Please design the insulating cover for the circuit-board end of a wound stator. Heights are from the stack's end face.

The stack is 12 high and has four teeth 6 wide. Its slots run from radius 9 to 17.4 with 2.8 mouths. Slot corners have a 1.2 radius, except the outer corner beside each slot's clockwise tooth, seen from the board: 2.4. A similar cover lines the slots from the far end. A 14 mm tube passes through the middle.

Each tooth takes 30 turns of 0.75 mm wire, built up 3.9 high between radii 9.2 and 14.4. The board, with a 15 mm bore, rests at 5.2. Four 1.2 mm pins at radius 17.8, in line with the teeth, rise into it; two adjacent ones each need two turns of wire below the board. A magnet of 41 mm bore spins round all this.

Air up to 70 °C, with the winding's heat on top; UL 94 V-0. Yearly need: 500,000.

The cover has to insulate, hold the wire and carry the board, so it is one moulding in V-0 PBT with 30% glass.

A 0.8 mm face covers the stack's end, and 0.8 mm liners reach 5.75 mm into the slots, just short of halfway, so the two covers never meet. The liners follow the slots, including the rounder corner; the cover therefore fits one way up only. They taper by half a degree for the mould, and are open at the slot mouths for the winder.

A collar inside the coils and a pair of guards outside each one keep the turns in place. The gap in each pair lets the wire's end out.

The collar and two posts rise to 5.2 and carry the board. The other two posts stop at 2.8, which leaves 2.4 mm of bare pin for two turns of wire. Pin holes are 1.1, so the pins press in. The outer radius of 19.5 stays 1 mm inside the magnet.

The part in FreeCAD (millimetres):

```python
"""Insulator. On the board's side. Two posts are short, to leave room for the winding's ends; the other two carry the board with the collar."""

import FreeCAD as App
import Part
from FreeCAD import Vector
from math import cos, radians, sin, sqrt, tan

draft = 1
slope = tan(radians(draft))
tube_d = 14
laminations, lamination_t, teeth = 24, 0.5, 4
ring_r = 9
shoe_r = 17.4
tooth_w = 6
slot_corner, key_corner = 1.2, 2.4
liner, liner_play, liner_gap, insulator_r, collar_h = 0.8, 0.1, 2.4, 19.5, 5.2
coil_from = 9.2
coil_to = 14.4
coil_build = 3.9
pin_r = 17.8
pin_d = 1.2
pin_fit = 0.1
post_d = 3.2
post_h = 2.8
wired_pins, idle_pins = (90, 180), (270, 0)
stack = laminations * lamination_t
axis = Vector(0, 0, 1)


def polar(r, angle, z=0):
    return Vector(r * cos(radians(angle)), r * sin(radians(angle)), z)


def turned(*corners):
    """The solid of an outline of (r, z) corners, turned about z."""
    points = [Vector(r, 0, z) for r, z in corners]
    return Part.Face(Part.makePolygon(points + points[:1])).revolve(Vector(), axis, 360)


def ring(outer_d, inner_d, height):
    return Part.makeCylinder(outer_d / 2, height).cut(Part.makeCylinder(inner_d / 2, height))


def around(shape, start=0):
    """A copy of the shape for each tooth."""
    return [shape.rotated(Vector(), axis, start + i * 360 / teeth) for i in range(teeth)]


def block(x, y, z, length, width, height, side_slope):
    """A block centred on x, y that narrows upwards from z."""
    outlines = []
    for rise in (0, height):
        dx = length / 2 - rise * side_slope
        dy = width / 2 - rise * side_slope
        points = [Vector(x + i * dx, y + j * dy, z + rise) for i, j in ((-1, -1), (1, -1), (1, 1), (-1, 1))]
        outlines.append(Part.makePolygon(points + points[:1]))
    return Part.makeLoft(outlines, True, True)


def rounding(centre, start, end, r):
    """The arc about a centre from one direction to another, the short way."""
    start = Vector(start).normalize()
    end = Vector(end).normalize()
    middle = (start + end).normalize()
    return Part.Arc(centre + start * r, centre + middle * r, centre + end * r)


def slot_outline(margin, z):
    """One winding slot, less a margin, at height z."""

    def centre(r, corner):
        y = tooth_w / 2 + corner
        return Vector(sqrt(r**2 - y**2), y, 0)

    inner = centre(ring_r + slot_corner, slot_corner)
    key = centre(shoe_r - key_corner, key_corner)
    outer = centre(shoe_r - slot_corner, slot_corner)
    inner_2 = Vector(inner.y, inner.x, 0)
    outer_2 = Vector(outer.y, outer.x, 0)
    down, left = Vector(0, -1, 0), Vector(-1, 0, 0)

    a = rounding(inner, inner * -1, down, slot_corner - margin)
    b = rounding(key, down, key, key_corner - margin)
    c = rounding(outer_2, outer_2, left, slot_corner - margin)
    d = rounding(inner_2, left, inner_2 * -1, slot_corner - margin)
    curves = [
        a,
        Part.LineSegment(a.EndPoint, b.StartPoint),
        b,
        Part.Arc(b.EndPoint, polar(shoe_r - margin, 45), c.StartPoint),
        c,
        Part.LineSegment(c.EndPoint, d.StartPoint),
        d,
        Part.Arc(d.EndPoint, polar(ring_r + margin, 45), a.StartPoint),
    ]
    return Part.Wire([curve.toShape() for curve in curves]).translated(Vector(0, 0, z))


def slots(margin, bottom, top):
    """The four winding slots of the stator, less a margin at z = 0, widening upwards. One corner of each is rounder, so the insulators take the stack one way up only."""
    outlines = [slot_outline(margin - z * slope / 2, z) for z in (bottom, top)]
    return around(Part.makeLoft(outlines, True, True))


def former(collar):
    """Covers one end of the stack and lines the slots to half their depth; a collar and split guards keep the coils in."""
    reach = stack / 2 - 0.25
    guard_r = coil_to + 0.55
    guards = []
    for y in (-(tooth_w - 1) / 2, (tooth_w - 1) / 2):
        guards += around(block(guard_r, y, liner, 1, 2.4, coil_build, slope))
    lining = slots(liner_play, -reach, 0)
    hollow = slots(liner_play + liner, -reach, liner)
    gaps = around(block(shoe_r, 0, -reach, shoe_r / 2, liner_gap, reach + liner, slope / 2), 180 / teeth)
    rim = turned((coil_from - 1.2, liner), (coil_from - 0.1, liner), (coil_from - 0.15, collar), (coil_from - 1.15, collar))
    return (
        ring(2 * insulator_r, tube_d + 0.4, liner)
        .multiFuse([rim] + guards + lining)
        .cut(hollow)
        .cut(gaps)
    )


insulator = former(collar_h)
posts = []
for angles, height in ((wired_pins, post_h), (idle_pins, collar_h)):
    h = height - liner
    for angle in angles:
        posts.append(Part.makeCone(post_d / 2, post_d / 2 - h * slope, h, polar(pin_r, angle, liner)))
insulator = insulator.multiFuse(posts)

pin_holes = around(Part.makeCylinder((pin_d - pin_fit) / 2, collar_h - liner, polar(pin_r, 0, liner)))

result = insulator.cut(pin_holes).removeSplitter()
Part.show(result)
```
